Please design the nut that drives two ferrules onto a 12.7 mm tube (up to 0.13 over size) in a stainless connector.

All positions are from the end of the 316 body. The body has a 3/4-20 UNEF male thread, and its hexagon starts 12.4 mm back from that end. The nut should cover 7.3 mm of the body when finger tight. It then advances 1.59 mm under a spanner, at 55 N m and 19 kN of thrust, and must stay at least 1 mm clear of the hexagon.

Ahead of the body's end sit the ferrules, the front one 17 mm across. The rear one has a 17.6 mm flange that you must centre within about 0.1 mm. Its heel, in contact from 13.45 to 17 mm diameter, slopes 15° from square and is rearmost at the bore. Extended to 12.85 mm diameter, it lies 7.4 mm out.

The joint is undone and remade, so the threads must not seize. It stays outside the seal. Yearly need: 5,000.

A 19 kN thrust through a thin wall calls for strain-hardened 316, yield 450 MPa or more. The nut is sawn from 22.225 mm hexagon bar, so the flats for a 7/8 in spanner come with the stock, and turned from both ends. Thread and shoulder are cut in one chucking to keep the push square. Stainless on stainless galls, so the inside is silver plated.

The thread is 10.5 mm long. Pulled up, it covers 8.9 mm of the body, which leaves 1.6 mm for the thread's run-out and later remakes, and 3.5 mm to the hexagon. Over the thread the hexagon keeps 143 mm² of metal, or 133 MPa.

Beyond the thread a 17.8 mm chamber centres the flange with 0.1 mm of play all round. The shoulder matches the heel's 15° slope and so pushes the ferrule inwards too. At the outer edge of contact 3.4 mm of metal backs it, which keeps shear there near 106 MPa. The tube enters through a 12.95 mm hole with a 0.4 mm chamfer.

The part in FreeCAD (millimetres):

```python
"""Nut. z = 0 is its threaded mouth, and outwards along the tube is -z. Finger tight, the body's end is at z = -7.3."""

import FreeCAD as App
import Part
from FreeCAD import Vector
import math

TUBE_D = 12.7
SOCKET_D = TUBE_D + 0.15            # socket and ferrule bores, for tube up to 0.13 over size
NUT_THREAD_D = 19.05
NUT_AF, NUT_L = 22.225, 17.5
NUT_FACE_D, NUT_BEVEL = 22, 30
COLLAR_D, COLLAR_L, COLLAR_EDGE = 21.7, 3.1, 0.4
NUT_MOUTH_D = 19.6
NUT_THREAD_L = 10.5
CHAMBER_D = 17.8                    # the thread's core, round the ferrules
NUT_HOLE_D = TUBE_D + 0.25
NUT_WALL = 2.8                      # behind the drive shoulder
DRIVE_ANGLE = 15                    # slope of the drive shoulder


def run(large_d, small_d, angle=45):
    """Length of a cone between two diameters, at an angle to the axis."""
    return (large_d - small_d) / 2 / math.tan(math.radians(angle))


def corners(across_flats):
    return across_flats / math.cos(math.radians(30))


def bevel(face_d, z, across_flats, angle):
    """The cone that takes the corners off a hexagon, run out past them."""
    clear_d = corners(across_flats) + 0.6
    return [(face_d, z), (clear_d, z - run(clear_d, face_d, 90 - angle))]


def drive_face(d):
    """How far the nut's shoulder and the back ferrule's heel have risen at a diameter."""
    return run(d, SOCKET_D, 90 - DRIVE_ANGLE)


NUT_FRONT = bevel(NUT_FACE_D, 0, NUT_AF, NUT_BEVEL)
COLLAR = [(COLLAR_D - 2 * COLLAR_EDGE, 0), (COLLAR_D, -COLLAR_EDGE), *bevel(COLLAR_D, -COLLAR_L, NUT_AF, NUT_BEVEL)]
SHOULDER = [(d, NUT_WALL - NUT_L + drive_face(d)) for d in (CHAMBER_D, NUT_HOLE_D)]


def turned(points):
    """Solid of revolution from a half section through the axis."""
    wire = Part.makePolygon([Vector(d / 2, 0, z) for d, z in [*points, points[0]]])
    return Part.Face(wire).revolve(Vector(0, 0, 0), Vector(0, 0, 1), 360)


def outside_of(outline):
    """Half section of what the lathe takes off round an outline."""
    return [*outline, (outline[-1][0], 0)]


def far_end(points, length):
    """Half section turned round to start from a piece's other end."""
    return [(d, -length - z) for d, z in points]


hexagon = Part.makePolygon([
    Vector(corners(NUT_AF) / 2 * math.cos(math.radians(60 * i)),
           corners(NUT_AF) / 2 * math.sin(math.radians(60 * i)), 0)
    for i in (0, 1, 2, 3, 4, 5, 0)
])
nut = Part.Face(hexagon).extrude(Vector(0, 0, -NUT_L))
nut = nut.cut(turned(outside_of(NUT_FRONT)))
nut = nut.cut(turned(far_end(outside_of(COLLAR), NUT_L)))

# thread, ferrule chamber, drive shoulder and tube hole, chamfered at the back
bore = turned([(0, 0), (NUT_MOUTH_D, 0), (NUT_THREAD_D, -run(NUT_MOUTH_D, NUT_THREAD_D)),
               (NUT_THREAD_D, -NUT_THREAD_L), (CHAMBER_D, -NUT_THREAD_L), *SHOULDER,
               (NUT_HOLE_D, -NUT_L + COLLAR_EDGE), (NUT_HOLE_D + 2 * COLLAR_EDGE, -NUT_L),
               (0, -NUT_L)])
nut = nut.cut(bore)

result = nut
Part.show(result)
```
